Design the left half of an open pocket for a stack of cards; a mirrored half completes it. It is carried on the front of an upright flat steel strip, 19 mm wide. Measure from the strip's inner edge at the pocket's floor, with left as outward.

The stack is up to 15 mm thick and weighs 4 N, which may all lean on one half. Cards are 105 to 178 mm wide. The two strips are slid to suit, but a card may have up to 25 mm of side room and must still stand on both halves. The picture should stay as open to view as possible.

The next face of the rack starts round the corner, so go no further than 62 mm outward. The next pocket's floor is 189 mm above. There are 32 left halves in a rack, or 320,000 a year.

One bent wire can be floor, front and side guard, which at 320,000 a year means one pass on a CNC bender and two resistance welds. I use 3.5 mm S355 steel wire, with every bend at a 5.25 mm centre-line radius so that one tool serves.

The wire runs 28 mm outward across the strip as a foot, then 21 mm forward as the floor, which leaves 17.5 mm clear for the stack. It rises 52 mm as the front, slants up and outward to 114 mm, runs back as the side guard and returns across the strip. Both ends cross the strip's full width for welding.

The floor lies about 29 mm inside the guard, so a card with 25 mm of side room still rests on both halves. A card less than about 110 mm high passes under the guard, though, and only friction keeps it in place. The outermost point is at 60.7 mm. With 4 N at the front and only the foot holding, the stress is about 20 MPa.

The part in FreeCAD (millimetres):

```python
"""Left pocket wire."""

import math

import FreeCAD as App
import Part
from FreeCAD import Vector

ROD = 5  # wire of the rack's square rims, which the strips hook over
WIRE = 3.5  # the pocket's own wire
WIRE_BEND = 1.5 * WIRE
RIM_SIDE = 200
RIM_HALF = (RIM_SIDE - ROD) / 2
STRIP_WIDTH = 19.05
STRIP_OFFSET = 55.5
STRIP_THICK = 2
LINER_WALL = 1
LINER_PLAY = 0.15
HOOK_R = ROD / 2 + LINER_PLAY + LINER_WALL
POCKET_FOOT, POCKET_DEPTH, POCKET_KNEE, POCKET_RISE = 28, 21, 52, 114
WIRE_END = STRIP_OFFSET - STRIP_WIDTH / 2  # from the middle of a face
WIRE_PLANE = RIM_HALF + HOOK_R + STRIP_THICK + WIRE / 2


def pocket_line(hand):
    """Foot, floor, front, slant, side guard and back; hand is 1 for the right wire and -1 for the left."""
    foot, side = hand * POCKET_FOOT, hand * (WIRE_PLANE - WIRE_END)
    return [Vector(0, 0, 0), Vector(foot, 0, 0), Vector(foot, -POCKET_DEPTH, 0),
            Vector(foot, -POCKET_DEPTH, POCKET_KNEE), Vector(side, -POCKET_DEPTH, POCKET_RISE),
            Vector(side, 0, POCKET_RISE), Vector(0, 0, POCKET_RISE)]


line = pocket_line(-1)
d = WIRE
radius = WIRE_BEND

edges = []
last = line[0]
for before, corner, after in zip(line, line[1:], line[2:]):
    back = (before - corner).normalize()
    ahead = (after - corner).normalize()
    inward = (back + ahead).normalize()
    half = back.getAngle(ahead) / 2
    setback = radius / math.tan(half)
    bend_start = corner + back * setback
    bend_middle = corner + inward * (radius / math.sin(half) - radius)
    bend_end = corner + ahead * setback
    edges.append(Part.LineSegment(last, bend_start).toShape())
    edges.append(Part.Arc(bend_start, bend_middle, bend_end).toShape())
    last = bend_end
edges.append(Part.LineSegment(last, line[-1]).toShape())

path = Part.Wire(edges)
profile = Part.Wire([Part.Circle(line[0], line[1] - line[0], d / 2).toShape()])
wire = path.makePipeShell([profile], True, False)

result = wire
Part.show(result)
```
